Behind the socket plate of a robot arm's base, something must hold a small circuit board and the lithium cell that backs up the encoders. It comes out together with the plate when the cell is changed.

The plate is 4 mm thick and stands upright. It has two 3.4 mm holes, one 28 mm above the other; take the line through them as datum. A socket body limits you to 22 mm on one side of that line, and a threaded socket to 8 mm on the other. The room is 110 mm deep and 80 mm high.

The board is 44 x 40 mm, with holes on 36 x 32 mm, and stands on four standoffs that press into 4.2 mm holes. The cell is 17 mm in diameter, 51 mm long and weighs 28 g. Its P-clip takes one M3 screw, 14 mm from the cell's axis. Allow for 10 g of shock in transport. We build 600 arms a year.

One bent angle does the job: a short foot on the plate and a long leg into the box, with board and cell on the leg. It is laser cut from 3 mm S235, bent once and tapped.

The thickness comes from the threads. Three millimetres give an M3 screw six turns, so no nuts are needed where no spanner reaches. Strength is no issue: at 10 g the cell pulls with 2.7 N at 76 mm and the leg's own 100 g with 10 N at 48 mm, which together puts about 10 MPa in the 44 mm wide leg.

The leg is 96 mm long. The board lies 20 to 64 mm from the plate, the cell follows at 76 mm and its clip screw at 90 mm. The foot is 20 mm long, with its two threads 14 mm from the leg's outer face. The tray therefore takes 14 mm on one side of the screw line and 6 mm on the other. The leg stands on the side of the socket body, and board and cell go on its inner face, on the foot's side. There the cell reaches 7 mm past the line and its clip, with a 1 mm strap, 8 mm, which is all that the threaded socket leaves. On the outer face the cell would reach 32 mm, where only 22 mm are free. The bend has a 3 mm inside radius.

CAD program (CadQuery, mm):

```python
"""Battery tray. The plate's back is z = 0, z runs into the box and y is upright.

The line through the plate's two holes is x = 14; the threaded socket lies beyond it, toward +x.
"""

import cadquery as cq

STRIP = 3
TRAY_Y, TRAY_LENGTH, TRAY_HEIGHT, TRAY_FOOT, TRAY_SCREWS = -28, 96, 44, 20, [(-42, -14), (-42, 14)]
BOARD_HOLES = (36, 32)
BOARD_ALONG = 42
CELL_ALONG = 76
CLIP_REACH = 14


def angle_strip(foot, leg, width, thick=STRIP):
    """Sheet bent square, round a radius of its thickness: its foot lies on z = 0 along +x, its leg stands on x = 0."""
    return (
        cq.Workplane("XZ", origin=(0, width / 2, 0))
        .polyline([(0, 0), (foot, 0), (foot, thick), (thick, thick), (thick, leg), (0, leg)])
        .close()
        .extrude(width)
        .edges("|Y").edges(cq.selectors.NearestToPointSelector((0, 0, 0)))
        .fillet(2 * thick)
        .edges("|Y").edges(cq.selectors.NearestToPointSelector((thick, 0, thick)))
        .fillet(thick)
    )


board_holes = (
    cq.Workplane("YZ", origin=(0, 0, BOARD_ALONG))
    .rarray(BOARD_HOLES[1], BOARD_HOLES[0], 2, 2)
    .circle(4.2 / 2)
    .extrude(STRIP)
)
connector_plate_screws = (
    cq.Workplane("XY")
    .pushPoints([(TRAY_Y - y, z) for y, z in TRAY_SCREWS])
    .circle(3 / 2)
    .extrude(STRIP)
)
battery_clip_screw = (
    cq.Workplane("YZ", origin=(0, 0, CELL_ALONG + CLIP_REACH))
    .circle(3 / 2)
    .extrude(STRIP)
)

result = (
    angle_strip(TRAY_FOOT, TRAY_LENGTH, TRAY_HEIGHT)
    .cut(board_holes)
    .cut(connector_plate_screws)
    .cut(battery_clip_screw)
)
```
